Please design one hold-down that serves two places in a robotic cat: over its flat battery cell (38 g) and behind its loudspeaker (9 g). That makes 60,000 a year.

Both places have the same seats: two posts with their centres 50 mm apart, 4.2 mm across at the top, each with a 1.6 mm hole for a 2 mm tapping screw. The held part lies between the posts, and its face is 1 mm below the level of the seats. A foam pad 1.5 mm thick fills that gap, so the hold-down must stay flat enough to keep it squeezed to 1 mm over the middle.

Over the cell, a circuit board lies 7 mm above the seats, and its soldered pins need some of that. The cat is carried, shaken and dropped on to cushions, at room temperature.

Since both places share the 50 mm post spacing and the 1 mm foam gap, one ABS moulding does for both, and one tool makes all 60,000.

It is a flat bar, 58 x 16 mm and 2 mm thick, with a 2.2 mm clearance hole over each post. The flat side faces the foam. A plain 2 mm bar would bow over the 50 mm span and let the foam relax in the middle, so two ribs run along the other side, 1.2 mm thick and 2 mm high. They more than double the bar's stiffness for very little plastic.

The ribs stop 1 mm short of the screws' centres and stand 6.5 mm off the middle line, which leaves the screw heads and the driver free. Overall height is 4 mm, so 3 mm remain under the circuit board. The bar's edge and the ribs taper one way from the flat face. The two holes are straight, but at 2 mm deep they slip off their pins, and a simple two-part mould is enough.

The model, in build123d:

```python
"""Strap."""

from build123d import *

WALL = 2
DRAFT = 0.6
SMALL = (2, 1.6, 4.2)
STRAP_SPAN, STRAP_W = 50, 16
PLAY = 0.2
ADD = Mode.ADD
CUT = Mode.SUBTRACT


def turned(places, *profile, mode=ADD):
    """A round feature at each place, from its (diameter, z) points."""
    with BuildSketch(Plane.XZ) as section:
        Polygon((0, profile[0][1]), *[(d / 2, z) for d, z in profile], (0, profile[-1][1]), align=None)
    with BuildPart() as one:
        revolve(section.sketch, Axis.Z)
    add([(place if isinstance(place, Location) else Pos(*place)) * one.part for place in places], mode=mode)


def holes(places, d, low, high):
    turned(places, (d, low), (d, high), mode=CUT)


def block(at, size, root, tip, radius=0, draft=DRAFT, mode=ADD):
    """A pad that narrows from its root to its tip; size is that of the root."""
    with BuildSketch(Plane.XY.offset(root)) as plan:
        with Locations(at):
            RectangleRounded(*size, radius) if radius else Rectangle(*size)
    way = Plane((0, 0, root), z_dir=(0, 0, tip - root))
    face = plan.sketch.face()
    extrude(face if face.normal_at().dot(way.z_dir) > 0 else -face, abs(tip - root), taper=draft, mode=mode)


def moved(points, by):
    return [(x + by[0], y + by[1]) for x, y in points]


def pair(at, span):
    return moved([(0, span / 2), (0, -span / 2)], at)


span = STRAP_SPAN
width = STRAP_W

with BuildPart() as strap:
    block((0, 0), (width, span + 8), 0, WALL, 4, 3)
    holes(pair((0, 0), span), SMALL[0] + PLAY, 0, WALL)
    for x in (-1, 1):
        block((x * (width / 2 - 1.5), 0), (1.2, span - 2), WALL, WALL + 2, draft=2)

result = strap.part
```
